A servo's second reduction gear must take its drive low down and deliver it high up, over an obstacle. It turns on a fixed 1.0 mm steel pin. Heights are from the top of the pin's fixed seat.

The seat is 3.4 mm across from -2.3 to 0, and 5.6 mm across below that. A foot of 6.6 mm ends at -4.1. All mating gears turn on one axis 6.65 mm away:

- driver, 8 teeth, from -4.0 to -2.75, with an 11 mm wheel just below it;
- a neighbour of 2.63 mm radius, not meshing, from -2.7 to 1.8;
- driven wheel, 30 teeth, from 1.8 to 4.6.

Both meshes have module 0.35 and a 25 degree pressure angle; pinions are shifted +0.3, wheels -0.3, and each reduces 3.75:1. The cover starts at 5.05. Stall forces are 5 N in and 17 N out, at up to 610 rpm. 100,000 are needed yearly.

The drive has to climb past the pin's seat, so the gear is a bell. A 30-tooth wheel forms its rim, a hollow hub covers the seat, and an 8-tooth pinion stands on top.

The hub is 6 mm wide inside, which clears the 5.6 mm seat by 0.2 mm all round. Outside, the neighbour's teeth leave 6.65 - 2.63 = 4.02 mm. A wall of 0.85 mm brings the hub to 3.85 mm, about 0.2 mm short of them.

The bore runs only above the seat, but for 4.75 mm. That length keeps the gear upright although its wheel is driven below the bearing. The pinion is 3.3 mm long and covers the driven wheel's 2.8 mm face at both ends.

Acetal is stiffer than unfilled nylon, swells little in damp air and slides well on steel. One mould core forms the hollow and the bore together, so they stay concentric.

The part in CadQuery (millimetres):

```python
"""Second gear. Wheel, a tall hollow hub that covers the pin's seat, and pinion.

The part's z = 0 is the wheel's underside, 3.85 mm below the top of the seat.
The Z constants count from the servo's base, which puts the top of the seat at Z_TOWER.
"""

from math import acos, cos, pi, radians, sin, tan
import cadquery as cq

LEAD_IN = 0.3
# module, pinion, wheel, thicken, backlash
STAGES = [(0.3, 8, 35, 0, 0.04), (0.35, 8, 30, 0.02, 0.04), (0.35, 8, 30, 0.02, 0.04), (0.5, 8, 26, 0, 0.03)]
PRESSURE_ANGLE, SHIFT, PINION_ADDENDUM, WHEEL_ADDENDUM = 25, 0.3, 0.95, 1.05  # the last three in modules
ROOT_ROUND = 0.4  # height in modules over which each gap ends in one full round, tangent to both flanks
Z_WHEEL_2, Z_PINION_2 = (21.45, 22.45), (26.8, 30.1)
GREASE = 0.05
RUNNING = 0.03  # play across the pin; the mould's core pin is lapped to suit
END_PIN_D = 1
Z_TOWER = 25.3
HAT_R = 3
HAT_WALL = 0.85
Z_HAT = 26.3


def tip_radius(stage, wheel):
    m, pinion_count, wheel_count, _, _ = STAGES[stage]
    return m * (wheel_count / 2 + WHEEL_ADDENDUM - SHIFT if wheel else pinion_count / 2 + PINION_ADDENDUM + SHIFT)


def teeth(stage, wheel, z, toward):
    """Involute outline of a stage's wheel or pinion. A pinion turns a tooth to its mate, which lies toward that angle; a wheel, a gap."""
    m, pinion_count, wheel_count, thicken, backlash = STAGES[stage]
    count = wheel_count if wheel else pinion_count
    shift, alpha = -SHIFT if wheel else SHIFT, radians(PRESSURE_ANGLE)
    base, root, tip = m * count / 2 * cos(alpha), m * (count / 2 - 1.25 + shift), tip_radius(stage, wheel)
    thickness = pi / 2 + 2 * shift * tan(alpha) + (-thicken - backlash if wheel else thicken) / m
    foot = root + ROOT_ROUND * m
    start = max(base, foot)
    middle = (start + tip) / 2

    def point(r, tooth, side):
        pressure = acos(min(base / r, 1))
        half = thickness / count + tan(alpha) - alpha - tan(pressure) + pressure
        angle = radians(toward) + 2 * pi * (tooth + 0.5 * wheel) / count + side * half
        return r * cos(angle), r * sin(angle)

    outline = cq.Workplane("XY", origin=(0, 0, z)).moveTo(*point(foot, 0, -1))
    for k in range(count):
        if foot < base:
            outline = outline.lineTo(*point(base, k, -1))
        outline = (
            outline.threePointArc(point(middle, k, -1), point(tip, k, -1))
            .threePointArc(point(tip, k, 0), point(tip, k, 1))
            .threePointArc(point(middle, k, 1), point(start, k, 1))
        )
        if foot < base:
            outline = outline.lineTo(*point(foot, k, 1))
        outline = outline.tangentArcPoint(point(foot, k + 1, -1), relative=False)
    return outline.close()


def post(r, z0, z1, draft=1):
    """A round boss or core of radius r at z0 that narrows toward z1."""
    small = r - (z1 - z0) * tan(radians(draft))
    return cq.Workplane(obj=cq.Solid.makeCone(r, small, z1 - z0, cq.Vector(0, 0, z0)))


def socket(d, z0, z1, lead=LEAD_IN):
    """A straight hole from its mouth at z0 to z1, with a lead-in."""
    way = 1 if z1 > z0 else -1
    return (
        cq.Workplane("XZ")
        .polyline([(0, z0), (d / 2 + lead * 0.6, z0), (d / 2, z0 + way * lead), (d / 2, z1), (0, z1)])
        .close()
        .revolve(360, (0, 0, 0), (0, 1, 0))
    )


z0 = Z_WHEEL_2[0]
ceiling, roof, neck, top = (z - z0 for z in (Z_TOWER + GREASE, Z_HAT, *Z_PINION_2))

result = (
    teeth(1, True, 0, 0)
    .extrude(Z_WHEEL_2[1] - z0)
    .union(post(HAT_R + HAT_WALL, 0, roof))
    .faces(">Z")
    .edges()
    .fillet(0.5)
    .union(post(tip_radius(2, False) + 0.2, roof, neck, 5))
    .union(teeth(2, False, neck, 0).extrude(top - neck))
    .cut(post(HAT_R, 0, ceiling))
    .cut(socket(END_PIN_D + RUNNING, ceiling, top))
)
```
